- The test peg that a student's robot puts into a hole by feel, many times a day.
- The holes in the training board take a 10 mm peg with a free fit, and it must enter them by 45 mm.
- It hangs from a 4 mm aluminium disc with an 8 mm hole. Above this, on the same axis, is another 8 mm bore, over 10 deep, which centres the peg.
- The force sensor above limits the load to 200 N along the peg and about 80 N sideways at the tip.
- The tip first lands a little beside the hole and must find its way in.
- Bare hands touch it; it may not rust or shed paint.
- Number: 1,000 a year.

Bare metal that doesn't rust and cuts well points to 303 stainless, turned from bar. All diameters then share one axis.

The working length is 10 mm across and 52 long, so 7 stay outside at full depth. A 1 mm chamfer on the tip guides it in from a small error.

Above it is a collar, 14 across and 10 long. It bears on the disc, so that pushing doesn't load the bond. The shank is 7.95 across and 8 long: 4 are bonded in the disc and 4 enter the bore above.

With 80 N at the tip, the 10 mm section at the collar sees 80 × 52 / 98 = 42 MPa. Even if the collar gave no support, the shank would see 80 × 62 / 49 = 100 MPa, which 303 bears.

CAD program (OpenSCAD, mm):

```openscad
// Peg.

$fn = 96;

LEAD_IN = 0.5;
PILOT_PLAY = 0.025;
DISC_T = 4;
PEG_D = 10;
PEG_L = 62;
PEG_COLLAR = 14;
PEG_COLLAR_L = 10;
PEG_SHANK = 8;
PEG_CHAMFER = 1;

peg_r = PEG_D / 2;
collar_r = PEG_COLLAR / 2;
shank_r = PEG_SHANK / 2 - PILOT_PLAY;
top = DISC_T + 4;

// the half section (radius, z)
section = [
    [0, -PEG_L],
    [peg_r - PEG_CHAMFER, -PEG_L],
    [peg_r, -PEG_L + PEG_CHAMFER],
    [peg_r, -PEG_COLLAR_L],
    [collar_r - LEAD_IN, -PEG_COLLAR_L],
    [collar_r, -PEG_COLLAR_L + LEAD_IN],
    [collar_r, 0],
    [shank_r, 0],
    [shank_r, top - LEAD_IN],
    [shank_r - LEAD_IN, top],
    [0, top]
];

rotate_extrude()
    polygon(section);
```
